Two swing arms are tied by a round bar. An upright screw has to move that bar up and down, and this nut links the two. Datum: where the axes of screw and bar cross at mid-travel.

- Screw: M10 × 1.5, stainless, passing through a 15.5 mm hole in the bar.
- Bar: 25 mm in diameter, level, running left to right. It moves 3.1 up and down, and 1.9 forward and back as the arms swing.
- The bar pushes down with up to 600 N.
- Free room: 17 in front, up to a flat metal face; 23 behind; 28 above; 29 below; 31 to the right, where a sensor stands.
- No rattle in height, no turning with the screw, no regular greasing.

1,500 a year.

Loading the nut on its own axis keeps the thread from tilting, so it goes round the bar. It is a block with a slot right through it from side to side, and thread above and below.

The slot is 25.1 high, which leaves the bar 0.1 of play in height. It is 29.5 long, so the bar can shift 2.25 each way against the 1.9 it needs. The block is 47 high and leaves 11 mm of thread on each side. If the lower thread took all 600 N, its flanks would see about 3.6 MPa, which suits acetal. Acetal also runs on stainless without grease.

The front face lies 0.5 from the metal one and stops the block from turning. That leaves only 1.75 of wall before the slot, but the bar presses on the floor, not on that wall. The block is sawn from bar, then milled and tapped.

CAD program (OpenSCAD, mm):

```openscad
// Thickness nut.
//
// The brief's datum lies at x = 0, y = 215, z = 150. x runs to the right, y to the back, z up.

$fn = 96;

YOKE_D = 25;
YOKE = [215, 150];
SCREW_Y = YOKE[0];
SCREW_D = 10;
NUT_WIDTH = 36;
NUT_HEIGHT = 47;
NUT_Y = [198.5, 234];
NUT_SLOT = [YOKE_D + 4.5, YOKE_D + 0.1];
eps = 0.01;

// A slot with round ends; size is its overall length and width.
module slot(size) {
    hull()
        for (side = [-1, 1])
            translate([side * (size[0] - size[1]) / 2, 0])
                circle(d = size[1]);
}

module nut() {
    difference() {
        translate([-NUT_WIDTH / 2, NUT_Y[0], YOKE[1] - NUT_HEIGHT / 2])
            cube([NUT_WIDTH, NUT_Y[1] - NUT_Y[0], NUT_HEIGHT]);

        // Yoke slot
        translate([0, YOKE[0], YOKE[1]])
            rotate([90, 0, 90])
                linear_extrude(NUT_WIDTH + 2 * eps, center = true)
                    slot(NUT_SLOT);

        // Tapped hole
        translate([0, SCREW_Y, YOKE[1]])
            cylinder(d = SCREW_D, h = NUT_HEIGHT + 2 * eps, center = true);
    }
}

nut();
```
